The shaft of a servo motor carries everything that turns and drives the machine directly, at up to 10 N m and 3000 rpm, with 600 N radially at the middle of its output end and 200 N axially. Stations in millimetres behind the mounting face are: output end 19 k6 from -40 to 0, with a 32 mm long, 6 mm wide key and an M6 centre thread; seal sleeve, bore 20, pressed on from 0 to 9.8; bearing 20 x 14 at 11, located both ways; keyed brake hub, bore 22, from 25 to 58; rotor core and balance discs, bore 28, from 77 to 175, with an 80 mm key; floating bearing 17 x 12 at 188.5; sensor hub, bore 12, from 212 to 244; and coupling hub, bore 6, from 245. Rotor poles and sensor magnets must keep one angular line, and 3000 shafts are wanted yearly.

Every hub has its own bore and station, so the shaft is a row of steps that rise from both ends to a 31 mm collar between brake and rotor. Parts slide on from either side, and most stop at a shoulder.

C45 bar is turned, then its seats are ground between centres. The smallest section near the front bearing is the circlip groove, 19 mm across: 600 N × 31 mm / 673 mm³ = 28 MPa before the notch factor, low for this steel.

The front bearing lies between the brake hub and the circlip. The 22 mm step behind it is only 1 mm high, no more than the bearing's corner radius, so it is no stop. The brake hub fills the 33 mm from the bearing to the collar and backs the inner ring with a face 28 mm across; without the hub the bearing is held one way only. Bearing seats are 0.01 mm over nominal; the rotor seat is 28.04 mm, for shrinking the core on.

All three keyways and both set-screw flats are cut on the same side, so the poles and sensor magnets take their angle from one line. The keyways are 5.97 mm wide and hold their keys tight. The tail steps down to 11.97 and 5.98 mm, so that both hubs slide on by hand.

The part in OpenSCAD (millimetres):

```openscad
// Shaft.

$fn = 96;
eps = 0.01;

STATOR_AT = 81;
SHEET = 0.5;
SHEETS = 180;
STACK = SHEET * SHEETS;
CORE_BORE = 28;
CORE_PRESS = 0.04;
DISC_T = 4;
END_D = 19;
END_L = 40;
CENTRE_THREAD = 6;
CENTRE_DEPTH = 21;
END_OVER = 0.01;
KEY_W = 6;
KEY_L = 32;
KEY_AT = -20;
KEY_DEPTH = 3.5;
KEYWAY_W = 5.97;  // P9
KEYWAY_PLAY = 0.2;  // the play along the key
CORE_KEY_L = 80;
FRONT_BEARING = [20, 47, 14];  // bore, outside, width
FRONT_BEARING_AT = 11;
REAR_BEARING = [17, 40, 12];
REAR_BEARING_AT = 188.5;
FRONT_CLIP = [19, 25, 1.2];  // DIN 471: groove, outside, thickness
REAR_CLIP = [16.2, 21.5, 1];
BEARING_PRESS = 0.01;
COLLAR_D = 31;
SHOULDER_D = 22;
TACHO_SEAT_D = 12;
TACHO_SEAT_AT = 212;
STUB_D = 6;
STUB_AT = 244;
TAIL_AT = 252;
FLAT_DEPTH = 0.5;
FLAT_L = 7.4;
BRAKE_BORE = 22;
BRAKE_AT = FRONT_BEARING_AT + FRONT_BEARING[2];
BRAKE_L = 33;
BRAKE_KEY_L = 20;
BRAKE_KEY_AT = 43;
HUB_SCREW_Z = 28;
COUPLING_AT = 245;
COUPLING_SCREW_Z = 3.5;

function lean(depth, angle) = depth * tan(angle);

function reversed(list) = [for (i = [len(list) - 1 : -1 : 0]) list[i]];

// The floor of a keyway or flat, at height y over the axis; its own y points toward the output end.
module top_plane(y, z, x = 0) {
    translate([x, y, z]) rotate([-90, 0, 0]) children();
}

// A solid of revolution from [diameter, z] points.
module turned(profile) {
    rotate_extrude() polygon([for (p = profile) [p[0] / 2, p[1]]]);
}

module tube(bore, outside, z0, z1) {
    turned([[bore, z0], [outside, z0], [outside, z1], [bore, z1]]);
}

module slot(length, width) {
    hull()
        for (side = [-1, 1])
            translate([0, side * (length - width) / 2]) circle(d = width);
}

COLLAR_AT = BRAKE_AT + BRAKE_L;
CORE_SEAT_AT = STATOR_AT - DISC_T;
REAR_CLIP_AT = REAR_BEARING_AT + REAR_BEARING[2];
// each step and where it begins
SHAFT_FRONT = [
    [END_D + END_OVER, -END_L],
    [FRONT_BEARING[0] + BEARING_PRESS, 0],
    [BRAKE_BORE, BRAKE_AT],
    [COLLAR_D, COLLAR_AT]
];
SHAFT_REAR = [
    [STUB_D - 0.02, TAIL_AT],
    [TACHO_SEAT_D - 0.03, STUB_AT],
    [REAR_BEARING[0] + BEARING_PRESS, TACHO_SEAT_AT],
    [SHOULDER_D, REAR_BEARING_AT],
    [CORE_BORE + CORE_PRESS, STATOR_AT + STACK + DISC_T + 1],
    [COLLAR_D, CORE_SEAT_AT]
];
CLIP_GROOVES = [
    [FRONT_CLIP[0], FRONT_BEARING_AT - FRONT_CLIP[2] - 0.1, FRONT_BEARING_AT],
    [REAR_CLIP[0], REAR_CLIP_AT, REAR_CLIP_AT + REAR_CLIP[2] + 0.1]
];
// floor, station, length of the key
KEYWAYS = [
    [END_D / 2 - KEY_DEPTH, KEY_AT, KEY_L],
    [BRAKE_BORE / 2 - KEY_DEPTH, BRAKE_KEY_AT, BRAKE_KEY_L],
    [CORE_BORE / 2 - KEY_DEPTH, STATOR_AT + STACK / 2, CORE_KEY_L]
];
FLATS = [
    [TACHO_SEAT_D / 2 - FLAT_DEPTH, TACHO_SEAT_AT + HUB_SCREW_Z],
    [STUB_D / 2 - FLAT_DEPTH, COUPLING_AT + COUPLING_SCREW_Z]
];
STEP_CHAMFER = 0.3;
CENTRE_CONE_D = 8.5;
TAIL_CONE_D = 2.5;

// The outline of a shaft from one end up to its collar, with a lead-in on each step.
function stepped(steps, way, edge = STEP_CHAMFER) = [
    for (k = [0 : len(steps) - 1])
        let (d = steps[k][0], z = steps[k][1])
        each concat(
            k > 0 ? [[steps[k - 1][0], z]] : [],
            [[d - 2 * edge, z], [d, z + way * edge]]
        )
];

module centre_hole() {
    cone = (CENTRE_CONE_D - CENTRE_THREAD) / 2 / tan(30);
    turned([
        [0, -END_L - eps],
        [CENTRE_CONE_D, -END_L - eps],
        [CENTRE_CONE_D, -END_L],
        [CENTRE_THREAD, cone - END_L],
        [CENTRE_THREAD, CENTRE_DEPTH - END_L],
        [0, CENTRE_DEPTH - END_L]
    ]);
}

module tail_centre() {
    turned([
        [0, TAIL_AT + eps],
        [TAIL_CONE_D, TAIL_AT + eps],
        [TAIL_CONE_D, TAIL_AT],
        [0, TAIL_AT - lean(TAIL_CONE_D / 2, 60)]
    ]);
}

module shaft() {
    difference() {
        turned(concat(
            [[0, -END_L]],
            stepped(SHAFT_FRONT, 1),
            reversed(stepped(SHAFT_REAR, -1)),
            [[0, TAIL_AT]]
        ));
        centre_hole();
        tail_centre();
        for (g = CLIP_GROOVES)
            tube(g[0], COLLAR_D, g[1], g[2]);
        for (k = KEYWAYS)
            top_plane(k[0], k[1])
                linear_extrude(KEY_W) slot(k[2] + KEYWAY_PLAY, KEYWAY_W);
        for (f = FLATS)
            top_plane(f[0], f[1])
                linear_extrude(2) square([TACHO_SEAT_D, FLAT_L], center = true);
    }
}

shaft();
```
